Needed: 5,000 closures a year for the outer end of a hydraulic valve housing, exposed to rain and wash-down. Depths are below the housing's top face, which is 24.6 mm across. The housing has a 20.8 mm seal bore to 2.2 mm deep for an 18 × 1.5 mm O-ring, then an M20 × 1 thread to 13.5 mm. The closure must end 13.35 mm deep, where it backs a floating flange 18 mm across its flat face.

It also carries a pressure adjuster with an M12 × 0.75 thread and a sealed head 13.92 mm across and 5 mm long. The head's outer face must travel from 6.68 to 1.43 mm deep and stop at both ends, and the adjuster must never come out. A bought snap ring for a 14 mm bore, with 1 mm wire, is available. A 20 mm hexagon lock nut clamps on top at 8 N m. If the tank line is shut, 350 bar acts inside.

Pressure on the 20.8 mm bore lifts the closure with 340 mm² × 35 MPa = 11.9 kN. The M20 thread engages over 9.2 mm, so this adds about 43 MPa of shear to that of tightening. I turn it from 42CrMo4 and zinc plate it.

The adjuster enters from inside. Its head runs in a 14 mm bore that ends in a shoulder 1.43 mm deep, so the adjuster cannot leave outward. The snap ring, in a 15 mm groove centred 11.85 mm deep, stops it inward. A ramp behind the groove lets the head's O-ring pass unhurt. Seal bore and M12 thread are cut in one chucking to keep them in line.

The flange is 3.4 mm thick, which leaves room for about six turns of M12 thread. Four pin holes, 3 mm across and 2.4 mm deep on a 17 mm circle, take the spanner and then lie under the lock nut.

The O-ring sits in an undercut of 18.4 mm root, with a 0.5 mm fillet under the flange.

The model, in build123d:

```python
"""Cap. z = 0 is the underside of its flange, on the housing's top face, and +z points outward.

BODY_TOP, LEDGE, SEAT_Z, STOP_Z and ADJUSTER_Z are heights above the housing's mounting shoulder, 18.5 mm below that face.
"""

from math import sqrt
from build123d import *

EDGE, ROOT_RADIUS, SEAM_W = 0.2, 0.5, 0.4
CAP_THREAD = 20
ADJUST_THREAD, ADJUST_PITCH = 12, 0.75
THREAD_MOUTH = ADJUST_THREAD + 2 * EDGE
INNER_GLAND = 1.2
GLAND_W = 2.2
LEAD_IN, LEAD_IN_L = 1, 0.8  # on the diameter, and along: a seal bore starts wider than its ring
FLOAT = 0.15  # end play of the floating flange, which pressure holds against the cap
TURNS_IN, TURNS_OUT = 2, 5  # turns of the adjuster inward and outward from ADJUSTER_Z
ROUND_D = 24.6
BODY_TOP = 18.5
LEDGE = 2
CAP_SEAL_BORE = 20.8
SEAT_Z = LEDGE + FLOAT
SEAT_FLANGE_T = 3
SEAL_BORE = 14
STOP_WIRE = 1
STOP_Z = SEAT_Z + SEAT_FLANGE_T + 1.5 * STOP_WIRE
HEAD_D, HEAD_L, HEAD_CHAMFER = SEAL_BORE - 0.08, 5, STOP_WIRE / 2  # the chamfer holds the stop ring in its groove
ADJUSTER_Z = STOP_Z + STOP_WIRE / sqrt(2) - HEAD_CHAMFER - (SEAL_BORE - HEAD_D) / 2 + TURNS_IN * ADJUST_PITCH
CAP_TOP, CAP_SEAM_Z = 3.4, 1.3
PIN_D, PIN_L, PIN_CIRCLE, PINS = 3, 2.4, 17, 4  # for a pin spanner, under the lock nut
CAP_NOSE_D, CAP_RIM, CAP_THREAD_START = 18.6, SEAT_Z + SEAT_FLANGE_T - BODY_TOP, -12.5
CAP_SHOULDER = ADJUSTER_Z + HEAD_L + TURNS_OUT * ADJUST_PITCH - BODY_TOP  # keeps the adjuster in
CAP_FRONT = [(CAP_NOSE_D - 2 * EDGE, CAP_RIM), (CAP_NOSE_D, CAP_RIM + EDGE), (CAP_NOSE_D, CAP_THREAD_START), (CAP_THREAD, CAP_THREAD_START + 0.7),
             (CAP_THREAD, 0), (ROUND_D - EDGE, 0), (ROUND_D, EDGE / 2)]
CAP_REAR = [(ROUND_D, CAP_TOP - EDGE), (ROUND_D - 2 * EDGE, CAP_TOP)]
CAP_BORE = [(SEAL_BORE + LEAD_IN, CAP_RIM), (SEAL_BORE, CAP_RIM + LEAD_IN_L), (SEAL_BORE, CAP_SHOULDER), (THREAD_MOUTH, CAP_SHOULDER),
            (ADJUST_THREAD, CAP_SHOULDER + EDGE), (ADJUST_THREAD, CAP_TOP - EDGE), (THREAD_MOUTH, CAP_TOP)]
CAP_UNDERCUT = (CAP_SEAL_BORE - 2 * INNER_GLAND, CAP_THREAD, -GLAND_W, GLAND_W, 0.4)
CAP_SEAM = (ROUND_D - 2 * EDGE, ROUND_D, CAP_SEAM_Z, SEAM_W, 0)
STOP_GROOVE = (SEAL_BORE + STOP_WIRE, SEAL_BORE, STOP_Z - BODY_TOP - STOP_WIRE / 2, STOP_WIRE, 0, LEAD_IN_L)  # its ramp lets the O-ring pass


def outline(corners, mode=Mode.ADD):
    Polygon(*[(d / 2, z) for d, z in corners], align=None, mode=mode)


def groove(root, rim, z, width, slope, ramp=0):
    outline([(rim, z - slope), (root, z), (root, z + width), (rim, z + width + ramp)], Mode.SUBTRACT)


def corner(section, d, z):
    return section.vertices().sort_by_distance((d / 2, z, 0))[0]


with BuildPart() as cap:
    with BuildSketch(Plane.XZ) as section:
        outline(CAP_FRONT + CAP_REAR + CAP_BORE[::-1])
        for sizes in (CAP_UNDERCUT, CAP_SEAM, STOP_GROOVE):
            groove(*sizes)
        fillet(corner(section, CAP_UNDERCUT[0], 0), ROOT_RADIUS)
    revolve(axis=Axis.Z)
    with Locations((0, 0, CAP_TOP)), PolarLocations(PIN_CIRCLE / 2, PINS):
        Hole(PIN_D / 2, PIN_L)

result = cap.part
```
